The little-toe end of a left prosthetic foot is a stack of two bonded leaf springs with a cord wrap round it. Bare, it would chafe through the foot shell, and grit would work at the cord. Design a cover for it.

Coordinates in mm: y forward from the shin's axis, x from the foot's centre plane toward the little toe, z up from just under the ball. At y 108 the stack runs from z 2.1 to 14.6; at its tip, y 156.5, from 7.1 to 17. Its inner side is at x 4.2. Its outer side is at x 33 at y 108, 26.5 at y 131 and, before rounding, 12.8 at the tip. In plan the tip's corners are rounded by 6.5 outside and 4 inside. Outer edges are rounded by 1.2; the inner ones are square ahead of the wrap. The wrap stands 0.8 proud from y 108 to 121 and must be covered.

The shell leaves 2.5 round the stack. The cover has to stay on in water and sweat, through two million steps. 1,500 a year.

A closed sock of polyurethane rubber is soft against the shell and takes grit without chipping. It is compression moulded, then pushed over the toe from the front with adhesive inside.

The mouth is at y 107.5, half a millimetre behind the wrap, so the cord is covered over its full width. Inside, the cap follows the toe, with a 0.8 mm step for the wrap. The step runs 0.5 mm past the wrap's front end, so the cap can seat without catching on it. Along the inner side the room's two edges are square from the step to the tip, as the toe's are: if they were rounded by 1.2 mm like the outer ones, the toe would dig 0.5 mm into the rubber. Square, they still leave about 1 mm of rubber over them.

The sides are 1.6 mm thick, which leaves 0.8 mm over the cord and stays inside the 2.5 mm of room. Top and underside close in by 1 degree toward the tip, where about 1 mm of rubber is left. The long outer edges are rounded by 1.5 mm and the mouth by 0.5 mm, so that no sharp edge rubs the shell.

The model, in build123d:

```python
"""Lateral cap of a left foot. Here x runs toward the big toe, so the cap lies at negative x; y and z are the brief's."""

from math import atan2, radians, tan
from build123d import *

SHANK_Y = -25
SHANK_TOP = 166.8
HEEL_Y = -59
TOE_Y = 160
BEND_INSIDE_R = 67
EDGE_R = 1.2
KEEL_FRONT = [(SHANK_Y, SHANK_TOP), (SHANK_Y, 44.5, BEND_INSIDE_R), (94, 13.3, 165), (TOE_Y, 17.2)]
SOLE_BOTTOM = [(HEEL_Y, 7.2), (-43, 5.2, 70), (4, 17, 130), (84, -0.3, 160), (TOE_Y, 7.4)]
LATERAL, MEDIAL = -1, 1
WAIST = 26.25
TIP_Y = 156.5
FOREFOOT = {LATERAL: [(WAIST, 46, 150), (35, 103, 70), (27, 131, 80), (12.8, TIP_Y, 6.5)],
            MEDIAL: [(WAIST, 46, 150), (34.6, 102, 70), (32.5, 133, 100), (28.5, TIP_Y, 5)]}
CLEFT, CLEFT_Y = 4.2, TIP_Y + 0.3
TOE_INSIDE = {LATERAL: [(CLEFT + 0.1, CLEFT_Y, 4), (CLEFT, 100, 20)],
              MEDIAL: [(19.5, CLEFT_Y, 4), (18.8, 131.5, 9), (CLEFT + 0.1, 127.3, 4), (CLEFT, 100, 20)]}
WRAP_Y, WRAP_L, WRAP_T = 108, 13, 0.8
WRAP_END_Y = WRAP_Y + WRAP_L
SPACER_Y = 104
CAP_Y = 107.5
CAP_WALL, CAP_TAPER, CAP_R, CAP_EDGE_R = 1.6, 1, 0.5, 1.5  # the wall at the wrap's front end; top and underside close in toward the tip
LEAD_IN = 0.5
WIDE = 40


def turn_at(a, b, c):
    """The angle, in radians and left positive, by which the way from a over b to c turns."""
    u, v = Vector(b[:2]) - Vector(a[:2]), Vector(c[:2]) - Vector(b[:2])
    return atan2(u.cross(v).Z, u.dot(v))


def rounded(corners):
    """The lines and tangent arcs along corners (u, v) or (u, v, radius)."""
    edges, at = [], Vector(corners[0][:2])
    for a, b, c in zip(corners, corners[1:], corners[2:]):
        corner, radius = Vector(b[:2]), b[2] if len(b) > 2 else 0
        come, go = (corner - Vector(a[:2])).normalized(), (Vector(c[:2]) - corner).normalized()
        reach = radius * tan(abs(turn_at(a, b, c)) / 2)
        edges.append(Edge.make_line(at, corner - come * reach))
        at = corner + go * reach
        if radius:
            edges.append(Edge.make_tangent_arc(corner - come * reach, come, at))
    return edges + [Edge.make_line(at, corners[-1][:2])]


def outline(corners):
    """The face inside a closed run of corners; the first one is sharp."""
    face = Face(Wire(rounded([*corners, corners[0]])))
    return face if face.normal_at().Z > 0 else -face


def beside(corners, gap):
    """The run of corners that lies gap to the left of the given one."""
    run = []
    for k, b in enumerate(corners):
        a, c = corners[max(k - 1, 0)], corners[min(k + 1, len(corners) - 1)]
        turn = turn_at(a, b, c) if 0 < k < len(corners) - 1 else 0
        way = (Vector(b[:2]) - Vector(a[:2]) if k else Vector(c[:2]) - Vector(b[:2])).normalized()
        at = Vector(b[:2]) + way.rotate(Axis.Z, 90) * gap - way * gap * tan(turn / 2)
        run.append((at.X, at.Y, b[2] - (gap if turn > 0 else -gap)) if len(b) > 2 else (at.X, at.Y))
    return run


def handed(corners, side):
    """Plan corners on the lateral or the medial side."""
    return [(side * x, *rest) for x, *rest in corners]


def toe_run(side, grow):
    """Corners round one toe, grown by grow, from the waist to the slot."""
    inside = TOE_INSIDE[side]
    return beside([(WAIST, 0), *FOREFOOT[side], (inside[0][0], TIP_Y, inside[0][2]), *inside[1:-1], inside[-1][:2], (CLEFT, 0)], -grow)


def toe_plan(side, rear_y, grow):
    """Plan of one toe from rear_y forward."""
    with BuildSketch() as plan:
        add(outline(handed(toe_run(side, grow), side)))
        split(bisect_by=Plane.XZ.offset(-rear_y), keep=Keep.BOTTOM)
    return plan.sketch


def rim_edges(part, top, bottom):
    """The edges between a block's top and underside and its upright sides."""
    skins = [Wire(rounded(run)) for run in (top, bottom)]

    def broad(face):
        point = face.position_at(0.5, 0.5)
        return abs(face.normal_at(point).X) < 1e-6 and min(skin.distance_to((point.Y, point.Z, 0)) for skin in skins) < 1e-4

    edges = [edge for face in part.faces() if broad(face) for edge in face.edges()]
    return ShapeList(edge for edge in edges if edges.count(edge) == 1)


def toe_block(side, grow, edge_r, rear_y, front_y=TOE_Y, taper=0):
    """Both springs' tips on one side as one lump from rear_y to front_y, grown all round, and thinned toward the tip by the taper."""
    top, bottom = ([(y, z + way * (WRAP_END_Y - y) * tan(radians(taper)), *radius) for y, z, *radius in beside(run, way * grow)]
                   for run, way in ((KEEL_FRONT, 1), (SOLE_BOTTOM, -1)))
    with BuildPart() as block:
        with BuildSketch(Plane.YZ):
            add(outline(top + bottom[::-1]))
        extrude(amount=WIDE, both=True)
        extrude(toe_plan(side, rear_y, grow).moved(Pos(0, 0, -WIDE / 2)), amount=2 * WIDE, dir=(0, 0, 1), mode=Mode.INTERSECT)
        fillet(rim_edges(block.part, top, bottom).filter_by(lambda e: e.center().Y > rear_y + 0.01), edge_r)
        if front_y < TOE_Y:
            split(bisect_by=Plane.XZ.offset(-front_y))
    return block.part


def bare_toe(side):
    """The toe from the wrap forward. Its inner side is cut after the rounding, as on the springs, which leaves the inner edges square."""
    inside = TOE_INSIDE[side]
    with BuildPart() as toe:
        with BuildSketch(Plane.YZ):
            add(outline(KEEL_FRONT + SOLE_BOTTOM[::-1]))
        extrude(amount=WIDE, both=True)
        with BuildSketch():
            add(outline(handed([(-WIDE / 2, 0), (WAIST, 0), *FOREFOOT[side], (-WIDE / 2, TIP_Y)], side)))
        extrude(amount=WIDE, mode=Mode.INTERSECT)
        split(bisect_by=Plane.XZ.offset(-WRAP_Y), keep=Keep.BOTTOM)
        fillet(rim_edges(toe.part, KEEL_FRONT, SOLE_BOTTOM).filter_by(
            lambda e: e.center().Y > WRAP_Y + 0.01 and side * e.center().X > 1 - WIDE / 2), EDGE_R)
        with BuildSketch():
            add(outline(handed([(WIDE, TOE_Y), (WIDE, CLEFT_Y), *inside[:-1], inside[-1][:2], (-WIDE, inside[-1][1]), (-WIDE, TOE_Y)], side)))
        extrude(amount=WIDE, mode=Mode.SUBTRACT)
    return toe.part


def cap_room(side):
    """The inside of a cap: the toe, and at the mouth a step for the wrap."""
    with BuildPart() as room:
        add(bare_toe(side))
        add(toe_block(side, WRAP_T, EDGE_R + WRAP_T, SPACER_Y, WRAP_END_Y + LEAD_IN))
    return room.part


side = LATERAL

with BuildPart() as cap:
    add(toe_block(side, CAP_WALL, CAP_EDGE_R, CAP_Y, taper=CAP_TAPER))
    fillet(cap.faces().sort_by(Axis.Y)[0].edges(), CAP_R)
    add(cap_room(side), mode=Mode.SUBTRACT)

result = cap.part
```
